Each wing of our microdrone hangs from a thin film on which it pitches. This leaf holds the film's upper side and carries it on the crank that swings the wing. It is used in pairs, one on each face of the film, 160 a year.

Take x outward from the crank's upright pivot and y upward from the pitch axis. The crank's glue area runs from x = 0.2 to 0.6 and from y = −0.1 to 1.1. The film is 12.7 µm thick and must be free for 0.1 mm, centred on y = 0, from x = 0.8 to 2.85. Below it the wing turns up to 75° either way.

A blocked wing puts 0.17 N·mm on the crank, bending the pair out of its plane. Film, two 10 µm glue layers and both leaves may be 0.14 mm thick in all. Mass far from the pivot slows the beat.

The stack limit leaves about 0.05 mm a leaf, so it is 7075 foil, stiff for its weight. Windows in a card form the edge at the film's gap. The card is pressed onto the film on pins, and the laser then cuts the outline.

One end covers the crank's whole glue area, 0.4 by 1.2 mm. From there an arm tapers outward, since both the bending and the useful mass fall with distance. It runs down to a band 0.23 mm tall along the film, whose straight lower edge lies at y = 0.05, half the free gap above the axis.

Where the arm leaves the crank it is about 0.78 mm tall. The pair's middles are 0.083 mm apart, so each leaf carries 0.17 / 0.083 = 2 N, a mean of 52 MPa. A slot separates the crank's lower part from the band, with 0.08 mm radii in its corners.

The model, in CadQuery:

```python
"""Upper leaf."""

import cadquery as cq

SKIN = 0.05  # skins of the flexure laminates, and the wing frames
TAB_R = 0.08  # radius in the outline's inside corners
FLEXURE = 0.4
LINK_HEIGHT = 1.2
CRANK_LENGTH = 0.4
CRANK_END = FLEXURE / 2 + CRANK_LENGTH
PITCH_DROP = 0.5  # of the pitch axis, under the middle of the crank's glue area
HINGE_START, HINGE_LENGTH, HINGE_GAP = 0.8, 2.05, 0.1
HINGE_END = HINGE_START + HINGE_LENGTH
LEAF_TIP = 0.28
LEAF_FLAT = 0.35

low, high = PITCH_DROP - LINK_HEIGHT / 2, PITCH_DROP + LINK_HEIGHT / 2

# The crank, and the arm that tapers out from it over the pitch hinge, then the hinge under it.
leaf = (
    cq.Workplane("XY")
    .polyline([
        (FLEXURE / 2, low),
        (CRANK_END, low),
        (CRANK_END, LEAF_TIP),
        (HINGE_START, LEAF_TIP),
        (HINGE_START, HINGE_GAP / 2),
        (HINGE_END, HINGE_GAP / 2),
        (HINGE_END, LEAF_TIP),
        (HINGE_END - LEAF_FLAT, LEAF_TIP),
        (CRANK_END, high),
        (FLEXURE / 2, high),
    ])
    .close()
    .extrude(SKIN)
)

# The inside corners, either side of the slot between crank and hinge.
leaf = (
    leaf.edges("|Z")
    .edges(cq.selectors.BoxSelector(
        (CRANK_END - 0.05, LEAF_TIP - 0.05, 0),
        (HINGE_START + 0.05, LEAF_TIP + 0.05, SKIN),
    ))
    .fillet(TAB_R)
)

result = leaf
```
